The leg of an off-road vehicle's upper wishbone is a steel tube, 25 mm outside with a 3 mm wall, and it needs help in bending. Along the tube from the inner pivot's axis, a damper presses down at 96 mm and the wheel pushes up with 2.1 kN at the outer pivot, at 244 mm, or with 4.7 kN in a rare hard landing. The pivots at both ends are sleeves of 30 mm diameter. Everything above the tube is taken by the damper's mounting; below it at least 36 mm are free, down to the rubber boots of a turning shaft. Design the reinforcement, for 120 wishbones a year that work in sand and stones.

The bending peaks under the damper: 2.1 kN × 148 mm = 311 N m. The bare tube has a section modulus of 1,022 mm³ and would see 304 MPa, too close to the yield of S355 for a load that repeats with every stone.

Depth helps most, and the room is underneath. A flat rib on edge, 5 mm thick and 25 mm deep, raises the modulus at its lower edge to about 2,420 mm³. The stress falls to 128 MPa, or about 290 in the hard landing.

The full depth runs from 75 to 120 mm, on both sides of the damper. From there the rib tapers with the bending, to 7.5 mm at the inner end and 5.5 mm at the outer, so that the stiffness does not jump where it stops. It begins at 20 mm and ends at 215 mm, clear of the welds round both sleeves. At least 11 mm stay free above the boots.

It is laser-cut from S355 sheet, needs no bend, and is welded along the tube's underside.

CAD program (CadQuery, mm):

```python
"""Wishbone rib."""

import cadquery as cq

LEG_D = 25

SADDLE_T = 5

depths = [(20, 0), (215, 0), (215, 5.5), (120, 25), (75, 25), (20, 7.5)]

rib = (
    cq.Workplane("XZ", origin=(0, SADDLE_T / 2, 0))
    .polyline([(x, -LEG_D / 2 - depth) for x, depth in depths])
    .close()
    .extrude(SADDLE_T)
)

result = rib
```
